Two boards with capacitors charged to 420 V, and up to 450 V from full batteries, stand on the open deck of a robot that students handle. Cover them so that no finger can touch anything live.

Datum: the middle of the pair, at deck level. Together the boards fill 88 mm in x and 185 mm in y; their upper faces are 11.6 mm above the deck. Keep at least 50 mm free above those faces for components and leads.

The metal deck closes the underside, but for a grommet of 26 mm bore at x = -16, y = 0, and has M3 threads at x = ±53, y = ±70 for M3 x 6 screws. The next deck is 105 mm up. Two ribbon cables, each about 13 mm wide and 1 mm thick, leave side by side on edge through the middle of the +y end, centred 27 mm above the deck. All other leads go down through the grommet, which opens close above the kicker's coil, inside the robot's closed body, where no finger reaches. Knocks from a football are possible. Five a year.

Everything follows from keeping fingers out, so the cover is a closed box with a single opening. It must also insulate, and five a year pay for no mould: printed PETG fits.

Outside it measures 96 x 192 x 68 mm with 2.4 mm walls. That leaves 1.6 mm beside the boards, 1.1 mm at their ends and 54 mm above them.

The ribbons pass through a slit 4 mm wide and 34 mm high in one end wall. On edge they need 2 mm of width, and no finger enters 4 mm. The slit is open at the deck, so the cover drops over cables that are already plugged in.

Four ears, 3 mm thick, carry the screw holes outside the walls and leave 3 mm of screw for the deck.

It prints with its top on the bed: the walls rise straight and the slit needs no bridge. Only the ears need support.

The model, in build123d:

```python
"""Capacitor cover."""

from build123d import *

DECK_T = 3
COVER_L = 96
COVER_W = 192
COVER_H = 68
COVER_WALL = 2.4
COVER_SCREW_XY, COVER_EAR = [(x, y) for x in (-53, 53) for y in (-70, 70)], 10
COVER_SLIT = (4, 34)  # the two ribbons pass on edge, and no finger does; the pulse leads go down through the deck
CLEAR = {3: 3.4, 4: 4.5, 5: 5.5, 6: 6.6, 8: 9, 10: 10.5}
UP = (Align.CENTER, Align.CENTER, Align.MIN)


def through(*tables):
    """Holes along z, by diameter."""
    for table in tables:
        for d, points in table.items():
            with Locations(*points):
                Hole(d / 2)


with BuildPart() as part:
    with BuildSketch():
        RectangleRounded(COVER_L, COVER_W, 3)
    extrude(amount=COVER_H)
    chamfer(part.edges().group_by(Axis.Z)[-1], 1)
    Box(COVER_L - 2 * COVER_WALL, COVER_W - 2 * COVER_WALL, COVER_H - COVER_WALL, align=UP, mode=Mode.SUBTRACT)
    for x, y in COVER_SCREW_XY:
        with Locations((x - (0.5 if x > 0 else -0.5), y)):
            Box(COVER_EAR + 1, COVER_EAR, DECK_T, align=UP)
    through({CLEAR[3]: COVER_SCREW_XY})
    with Locations((0, COVER_W / 2, 0)):
        Box(COVER_SLIT[0], 4 * COVER_WALL, COVER_SLIT[1], align=UP, mode=Mode.SUBTRACT)

result = part.part
```
